Please design the long side wall of a filter box that stands on a 6 mm steel deck. Two are used per machine, 600 a year.

Datum: the box's centre on the deck's top. The end walls are 438 mm long in y and have their outer faces at x ±195; their top flanges reach out to x ±210. The side walls close their ends.

The removable lid is 420 x 496 mm and sits on a soft gasket at z 129. M6 screws at (±150, ±236) hold it from above, with no access for a spanner below. Lid and fan weigh about 12 kg together. Rubber mounts, 20 mm across, stand inside at (±110, ±207) and must stay free.

Suction inside is about 1 kPa, and the air is dusty and sometimes damp. Leaks past the lid or corners are not acceptable.

An angle of 3 mm DC01 does the whole job: the upright leg is the wall and the top leg is the gasket's seat. It is laser cut, bent once, welded to deck and end walls, and powder coated.

The inner face stands at y 219, against the end walls' 438 mm, and leaves 2 mm beside the rubber mounts. The wall is 129 mm high. Its length of 420 mm matches the lid and also covers the ends of the end walls' flanges. The bend's radius leaves a groove there; once it is filled with weld and dressed flush, the gasket finds a closed frame.

The flange points outward and is 26 mm wide, reaching the lid's edge at y 248. Turned inward, it would cover the mounts. Two 8.7 mm holes at x ±150, 14 mm from the wall's outer face, take self-clinching M6 nuts, because nobody can hold a loose nut there.

Suction puts only about 54 N on the wall. The thickness is chosen for welding and for the nuts.

The part in CadQuery (millimetres):

```python
"""Filter side. Its outer face lies at y = 0, which is y 222 from the box's centre; x and z are the box's own."""

import cadquery as cq

SIDES = (1, -1)
CLINCH_HOLE = 8.7


def grid(x, y, about=(0, 0)):
    """Four points at plus and minus x and y."""
    return [(about[0] + i * x, about[1] + j * y) for j in SIDES for i in SIDES]


RAIL = (40, 60, 3, 6)
RAIL_Z = 360
RAIL_TOP = RAIL_Z + RAIL[1] / 2
SHEET = 3
DECK_T = 6
DECK_TOP = RAIL_TOP + DECK_T
FILTER_BOX = (390, 444)
BOX_TOP = 525
LID = (420, 496)
LID_SCREWS = grid(150, 236)

long = LID[0]
flange = (LID[1] - FILTER_BOX[1]) / 2
screws = LID_SCREWS[:2]

top = BOX_TOP - DECK_TOP
inside = SHEET  # bend radii
outside = inside + SHEET

part = (
    cq.Workplane("YZ")
    .moveTo(0, 0)
    .lineTo(0, top - outside)
    .tangentArcPoint((inside, inside))
    .lineTo(flange, top - SHEET)
    .lineTo(flange, top)
    .lineTo(inside, top)
    .tangentArcPoint((-outside, -outside))
    .lineTo(-SHEET, 0)
    .close()
    .extrude(long / 2, both=True)
    .copyWorkplane(cq.Workplane("XY", origin=(0, 0, top)))
    .pushPoints([(x, y - FILTER_BOX[1] / 2) for x, y in screws])
    .hole(CLINCH_HOLE)
)

result = part
```
